Each of the four wire guides on a winding machine stands on an arm that a fitter swings to the right angle and then locks, so 480 arms are needed a year. The arm lies on a flat crossbar and turns about a fixed pin, 24 mm in diameter and 13 high; 80 from the pin's axis, and 15 above the crossbar, stands the guide's post, held by an M10 screw through its 6 mm thick foot, which is 32 wide and reaches 42 past the screw, away from the pin. Wire pulled with 20 N can double back over the guide's tip and load it with 40 N, up to 256 from the pin's axis, and the work area is open to hands and snipped wire.

The arm must turn freely while it is set, then hold 40 × 0.256 = 10 N m. A split clamp does both and locks at any angle. The 24 mm bore is open to the near end through a 3 mm slit, and an M5 screw crosses the slit 19.5 from the bore's centre. With 5 kN in the screw and a friction of 0.12, the grip is about 0.12 × 5000 × 0.024 = 14 N m.

The body is a plain block, 54 x 139 x 15 mm. The pin ends 2 mm below its top. The M5 head is sunk 12 mm into the side, so nothing stands out to catch wire, and the thread is in the opposite jaw.

An M10 thread goes right through, 80 from the bore's centre. The arm runs on 32 past it to support the post's foot.

C45 gives strong threads and springy jaws. The arm is milled and reamed, slit last so that the bore stays round for reaming, and nickel plated against rust.

The part in build123d (millimetres):

```python
"""Guide arm."""

from build123d import *

def pm(size, middle=0):
    return (middle - size, middle + size)


UP = (0, 0, 1)
LEFT = (-1, 0, 0)
RIGHT = (1, 0, 0)
BACK = (0, 1, 0)
CLEAR = {3: 3.4, 4: 4.5, 5: 5.5, 6: 6.6, 8: 9, 10: 11}
COUNTERBORE = {4: (8, 4.5), 5: (10, 5.5), 6: (11, 6.5), 8: (15, 9), 10: (18, 11)}
PIVOT_D = 24
ARM_W = 54
ARM_T = 15
ARM_REACH = 80
ARM_SCREW_Y = -19.5


def at(x=0, y=0, z=0, way=UP, turn=0):
    """A place whose z axis points along way."""
    return Plane((x, y, z), x_dir=BACK if way[0] else RIGHT, z_dir=way).location * Rot(0, 0, turn)


def each(points, way=UP, turn=0):
    return [at(*p, way, turn) for p in points]


def block(xs, ys, zs, mode=Mode.ADD):
    with Locations((min(xs), min(ys), min(zs))):
        Box(*(abs(b - a) for a, b in (xs, ys, zs)), align=Align.MIN, mode=mode)


def notch(xs, ys, zs):
    block(xs, ys, zs, Mode.SUBTRACT)


def boss(points, way, diameter, length, mode=Mode.ADD):
    with Locations(*each(points, way)):
        Cylinder(diameter / 2, length, align=(Align.CENTER, Align.CENTER, Align.MIN), mode=mode)


def drill(points, way, diameter, depth):
    boss(points, way, diameter, depth, Mode.SUBTRACT)


def counterbore(points, way, size, depth, sunk=None):
    """Clearance holes for cap screws whose heads lie under the face."""
    drill(points, way, CLEAR[size], depth)
    drill(points, way, COUNTERBORE[size][0], sunk or COUNTERBORE[size][1])


def bore(diameter, z0, z1):
    drill([(0, 0, z0)], UP, diameter, z1 - z0)


with BuildPart() as arm:
    block(pm(ARM_W / 2), (-27, ARM_REACH + 32), (0, ARM_T))
    chamfer(arm.edges().filter_by(Axis.Z), 2)
    bore(PIVOT_D, 0, ARM_T)
    notch(pm(1.5), (-27, 0), (0, ARM_T))
    counterbore([(ARM_W / 2, ARM_SCREW_Y, ARM_T / 2)], LEFT, 5, ARM_W / 2, 12)
    drill([(0, ARM_SCREW_Y, ARM_T / 2)], LEFT, 5, ARM_W / 2)
    drill([(0, ARM_REACH, 0)], UP, 10, ARM_T)

result = arm.part
```
